Four of these hold up the battery plate of a small quadcopter, so 1,200 a year. Each stands on an arm, and the plate lies 35 mm above the arm's top. An M3 screw comes up from below and reaches 5 mm in; another comes down through the plate and reaches 6 mm in.

Along the whole length the worst load is 50 N, pull or push, when someone handles the battery plug beside one of them. At full thrust the arm also levers up against the standoff's foot with about 90 N, which the lower screw holds, and bends the standoff with at most 1.2 N m. The battery itself adds about 3 N each in a hard climb. A propeller's tip sweeps past 17 mm from the axis. Keep it light: it flies.

The two screws never meet, so each end gets its own blind M3 thread, 7.5 mm deep, with the drill running on to 9.5 mm. That covers the longer 6 mm reach with room for the tap.

It is turned from 6061-T6 bar at 5.5 mm and black anodised. The full diameter is kept for 7 mm at each end, round the threads. Between them it tapers to a 4.7 mm waist, which saves weight where there is no thread. The smallest section, the waist over the drilled hole, has 12.4 mm², so 50 N makes 4 MPa. Even the full 1.2 N m would make about 130 MPa there, under half of what the alloy bears.

At 5.5 mm across it stays 14 mm from the propeller. Small chamfers at the ends and a 3.3 mm mouth on each thread let the screws start easily.

The part in FreeCAD (millimetres):

```python
"""Body standoff."""

import FreeCAD as App
import Part
from FreeCAD import Vector

STANDOFF_EDGE = 0.3
THREAD_MOUTH = 3.3
TAP_DRILL = 2.5
POST_L, POST_D, POST_WAIST, POST_COLLAR, POST_RAMP, POST_THREAD, POST_DRILLED = 35, 5.5, 4.7, 7, 1, 7.5, 9.5


def half_section(*points):
    """The half section (radius, z) of a round piece."""
    corners = [Vector(r, 0, z) for r, z in points]
    return Part.Face(Part.makePolygon(corners + corners[:1]))


def post_profile():
    """The body standoff's outside (radius, z), from its lower end."""
    r, waist, edge = POST_D / 2, POST_WAIST / 2, STANDOFF_EDGE
    low = [(r - edge, 0), (r, edge), (r, POST_COLLAR), (waist, POST_COLLAR + POST_RAMP)]
    return low + [(radius, POST_L - z) for radius, z in low[::-1]]


origin, axis = Vector(0, 0, 0), Vector(0, 0, 1)
mouth, drill = THREAD_MOUTH / 2, TAP_DRILL / 2

standoff = half_section((0, 0), *post_profile(), (0, POST_L)).revolve(origin, axis, 360)
hole = [(0, 0), (mouth, 0), (1.5, mouth - 1.5), (1.5, POST_THREAD), (drill, POST_THREAD), (drill, POST_DRILLED), (0, POST_DRILLED + 0.6 * drill)]  # M3 in both ends
standoff = standoff.cut(half_section(*hole).revolve(origin, axis, 360))
standoff = standoff.cut(half_section(*[(r, POST_L - z) for r, z in hole[::-1]]).revolve(origin, axis, 360))

result = standoff
Part.show(result)
```
